When the wearer of an artificial leg presses a button, this piece lets air out of the socket; let go, it must hold the suction. It passes through a 5.2 mm hole in a plastic core, whose flat underside is the datum. Two air holes open there, within 4.5 mm of the axis, and a rubber washer of 5 x 12 x 1 mm has to be pressed on them, to 0.85 mm. Above, the button's boss ends 7.3 mm over the datum and has an M3 thread 8.2 mm deep. A 10 N spring, three times as strong as the suction's pull, lifts the button, and a thumb pushes it 1.5 mm down. The piece sits in sweat and leaves the valve through an 18.5 mm bore. 250 a year.

The suction pulls this piece open and the spring pulls it shut, so it has to be a headed stem that hangs from the button. I turn it in one piece from stainless steel 316L, whose molybdenum helps it to withstand salty sweat. 303 cuts more cleanly, but its sulphur would let it pit there, most of all under the washer. 316L turns more slowly, which matters little at 250 a year.

The head is 12 mm across, as wide as the washer, and 1.5 mm thick, so that it presses the rubber flat over both air holes. The 5 mm stem centres the washer and has 0.1 mm of play all round in its hole.

The length sets how high the button stands. From head to shoulder the stem measures 8.15 mm: 0.85 mm of squeezed rubber and 7.3 mm up to the boss. The boss is screwed down on that shoulder, so the height comes from the turned length and not from how far someone turns the thread. The squeeze comes from the spring alone, since only the washer stops the button on its way up. The suction takes a third of its 10 N, and the other 6.7 N on some 90 mm2 of rubber make 0.07 N/mm2. That is over twice the suction itself, whose 3.3 N on the head's 113 mm2 make 0.03 N/mm2, so it keeps the air holes shut, but it takes only a few hundredths off solid rubber. A solid washer would miss its 0.85 mm and stay near 1 mm, and the button would sit about 0.1 mm low and lose as much of its push. A longer stem would lift the button but not squeeze the rubber, so I ask the washer's designer for closed-cell silicone sponge rubber, in the same 5 x 12 x 1 mm and in a firm grade that gives 15% at 0.07 N/mm2. That makes 0.85 mm, and the stem's 8.15 mm is drawn to suit. With no suction the sponge gives about 0.1 mm more, and the button only stands that much higher. The M3 end is 7.4 mm long with a relief at its root, which lets the boss seat fully.

The part in build123d (millimetres):

```python
"""Valve poppet of stainless steel 316L, head down. The datum, the plastic core's underside, lies at z = BODY_Z, 4 below the origin."""

import math
from typing import NamedTuple
from build123d import *

LEAD = 0.3
DRILL_POINT = 140
LEAST_RELIEF = 1.2
SHEET_SQUEEZED = 0.85  # the washer of sponge rubber, 1 thick when free
VALVE_H = 11
BUTTON_PUSH = 1.5
POPPET_D = 11
POPPET_STEM = 5
BUTTON_AIR = 0.5


def half_section(points):
    """Half a section through (radius, height) points; a third number is the radius of the arc that ends there."""
    points = [(0, points[0][1]), *points, (0, points[-1][1])]
    edges = []
    for a, b in zip(points, points[1:] + points[:1]):
        p, q = Vector(a[0], 0, a[1]), Vector(b[0], 0, b[1])
        if len(b) > 2:
            sag = math.copysign(abs(b[2]) - math.sqrt(b[2] ** 2 - (q - p).length ** 2 / 4), b[2])
            edges.append(Edge.make_three_point_arc(p, (p + q) / 2 + Vector((q - p).Z, 0, -(q - p).X).normalized() * sag, q))
        elif (q - p).length > 1e-6:
            edges.append(Edge.make_line(p, q))
    return Face(Wire(edges))


class Turned(NamedTuple):
    """Outline from bottom to top, holes on the axis, a bored recess from one end, inner grooves (d, from, to) and outer threads (d, pitch, from, to)."""
    outside: list
    holes: list = []
    recess: list = []
    grooves: list = []
    threads: list = []


def drill(holes):
    """Cuts holes into the piece that is being built."""
    for hole in holes:
        r = hole.d / 2
        point = r / math.tan(math.radians(DRILL_POINT / 2)) if hole.kind == "drill" else 0
        outline = {"sink": [(r + 0.5, -0.5), (max(r - 5.5, 0), min(r, 5.5))], "cone": [(r, 0), (0, hole.depth)]}.get(hole.kind, [(r, 0), (r, hole.depth), (0, hole.depth + point)])
        add(Plane(hole.at, z_dir=hole.along).location * Solid.revolve(half_section(outline), 360, Axis.Z), mode=Mode.SUBTRACT)


def turn(shape):
    """Revolves a turned shape into the piece that is being built."""
    revolve(half_section(shape.outside), Axis.Z)
    if shape.recess:
        revolve(half_section(shape.recess), Axis.Z, mode=Mode.SUBTRACT)
    for d, z0, z1 in shape.grooves:
        revolve(half_section([(d / 2, z0), (d / 2, z1)]), Axis.Z, mode=Mode.SUBTRACT)
    drill(shape.holes)


def bar(d, z0, z1, low=LEAD, high=LEAD):
    """A length of one diameter with chamfered ends."""
    return [*([(d / 2 - low, z0)] if low else []), (d / 2, z0 + low), (d / 2, z1 - high), *([(d / 2 - high, z1)] if high else [])]


def stud(d, pitch, shoulder, tip, r=0.0):
    """A threaded end with its relief and chamfer, from bottom to top; one that points up may have its relief rounded by r."""
    way, root = math.copysign(1, tip - shoulder), d / 2 - 0.7 * pitch
    relief = shoulder + way * max(1.5 * pitch, LEAST_RELIEF)
    floor = [(root + r, shoulder), (root, shoulder + r, -r), (root, relief - r), (root + r, relief, -r)] if r else [(root, shoulder), (root, relief)]
    return [*floor, (d / 2, relief), (d / 2, tip - way * 0.7 * pitch), (root, tip)][:: int(way)]


def thread(d, pitch, shoulder, tip):
    return (d, pitch, tip, shoulder + math.copysign(max(1.5 * pitch, LEAST_RELIEF), tip - shoulder))


VALVE_TOP = VALVE_H - 5
BODY_Z = VALVE_TOP - 10
BUTTON_Z, BUTTON_BOSS = VALVE_TOP + BUTTON_PUSH + BUTTON_AIR, VALVE_TOP - 2.7
POPPET = Turned([*bar(POPPET_D + 1, BODY_Z - SHEET_SQUEEZED - 1.5, BODY_Z - SHEET_SQUEEZED, high=0), *bar(POPPET_STEM, BODY_Z - SHEET_SQUEEZED, BUTTON_BOSS, 0, 0), *stud(3, 0.5, BUTTON_BOSS, BUTTON_Z + 2.7)],
                threads=[thread(3, 0.5, BUTTON_BOSS, BUTTON_Z + 2.7)])

with BuildPart() as poppet:
    turn(POPPET)

result = poppet.part
```
